- Keeps water out where a power lead enters a motor's aluminium frame; 30,000 a year.
- Datum: the frame's outer face, with z outward along the lead.
- Frame: a 6.5 mm hole through 3.6 mm of metal, with sharp edges. Inside, a polyester film 0.25 mm thick lies against the bore, with a 4.6 mm hole in line with this one.
- A clamp covers it with a round pocket, 11.6 mm across and 5.0 mm deep, and is screwed down hard on the frame. A hexagonal metal flange on the lead, 9.6 mm across flats, closes most of the pocket's top.
- Lead: the 7.5 mm jacket ends inside this part. Four insulated cores of 1.7 mm, a bundle 4.4 mm across, go on through the frame.
- The frame runs at about 100 °C and may reach 120 °C. IP55.

At 120 °C ordinary nitrile rubber would harden, so this is FKM, compression moulded.

The body is 5.8 mm high when free, and the clamp presses it to 5.0 mm. That seals it on the frame and under the lead's flange. At 10.4 mm across, it has 0.6 mm a side to bulge into; a body that filled the pocket could not be pressed down.

The bore is 7.1 mm for the 7.5 mm jacket, so it also grips the lead. A floor 1 mm thick lies under the jacket's end. The flange, crimped on the jacket and held under the clamp, sets how far the lead goes in.

A nose of 6.5 mm runs 3.5 mm down into the frame's hole, with a 4.6 mm passage. It lines the metal to 0.1 mm from the bore, and the film covers the edge there, so the cores do not rub on the metal.

The model, in FreeCAD:

```python
"""Lead seal. Drawn at its free sizes. The jacket ends on its floor, and its nose lines the frame's hole for the cores."""

import FreeCAD as App
import Part
from FreeCAD import Vector

LEAD_IN = 0.3
POWER_HOLE = 6.5
CORES_HOLE = 4.6
SEAL_D = 10.4
SEAL_BORE = 7.1
SEAL_H = 5.8
SEAL_FLOOR, SEAL_NOSE = 1, 3.5


def section(points):
    """A half section of (diameter, z) points, to revolve about z."""
    corners = [Vector(d / 2, 0, z) for d, z in points]
    return Part.Face(Part.makePolygon(corners + corners[:1]))


seal = section([(CORES_HOLE, -SEAL_NOSE), (POWER_HOLE, -SEAL_NOSE), (POWER_HOLE, 0), (SEAL_D, 0), (SEAL_D, SEAL_H), (SEAL_BORE + 2 * LEAD_IN, SEAL_H),
                (SEAL_BORE, SEAL_H - LEAD_IN), (SEAL_BORE, SEAL_FLOOR), (CORES_HOLE, SEAL_FLOOR)]).revolve(Vector(0, 0, 0), Vector(0, 0, 1), 360)

result = seal
Part.show(result)
```
